Behind each track idler sits a fork that passes the push of a tension screw to both ends of the idler's axle. Design its cross piece.

Two fork arms, 6 mm thick and 48 mm high, end 152 mm behind the axle, with their outer faces 116 mm apart. Your piece joins those ends. An M16 screw runs through the middle, square to the piece. Its head sits on the idler's side and a nut on the other, and the two clamp the piece between them. The frame plates on either side leave 120 mm.

The load is 5.2 kN along the screw, taken equally by the arms, in mud and wet. The yearly need is 20.

This is a short beam: pushed in the middle, held at the ends. Cut flat from 15 mm S355 by laser, it needs no other work before welding.

It is 116 mm long, flush with the outside of the arms and 4 mm narrower than the frame. Its 52 mm height stands 2 mm past each arm edge, which gives the weld a ledge. The corners are rounded 2 mm. The 17.5 mm hole is the usual clearance for M16.

The arms' middles are 110 mm apart, so the bending moment is 5,200 × 110 / 4 = 143 N·m. Beside the hole (52 − 17.5) × 15² / 6 = 1,294 mm³ resists it: 110 MPa. In 8 mm plate the same sum gives nearly 390 MPa, above the yield of S355.

The part in CadQuery (millimetres):

```python
"""Fork yoke."""

import cadquery as cq

CLEAR = {3: 3.4, 4: 4.5, 5: 5.5, 6: 6.6, 8: 9, 10: 11, 12: 13.5, 16: 17.5}  # ISO 273, medium

FRAME_GAP = 120
AXLE_SHIM = 2
AXLE_LENGTH = FRAME_GAP - AXLE_SHIM
FORK_HEIGHT = 48
FORK_WIDTH = AXLE_LENGTH - 2
YOKE_THICK = 15

yoke = (
    cq.Workplane("XY")
    .rect(FORK_HEIGHT + 4, FORK_WIDTH)
    .extrude(YOKE_THICK)
    .edges("|Z")
    .fillet(2)
    .faces(">Z")
    .workplane(origin=(0, 0, YOKE_THICK))
    .hole(CLEAR[16])
)

result = yoke
```
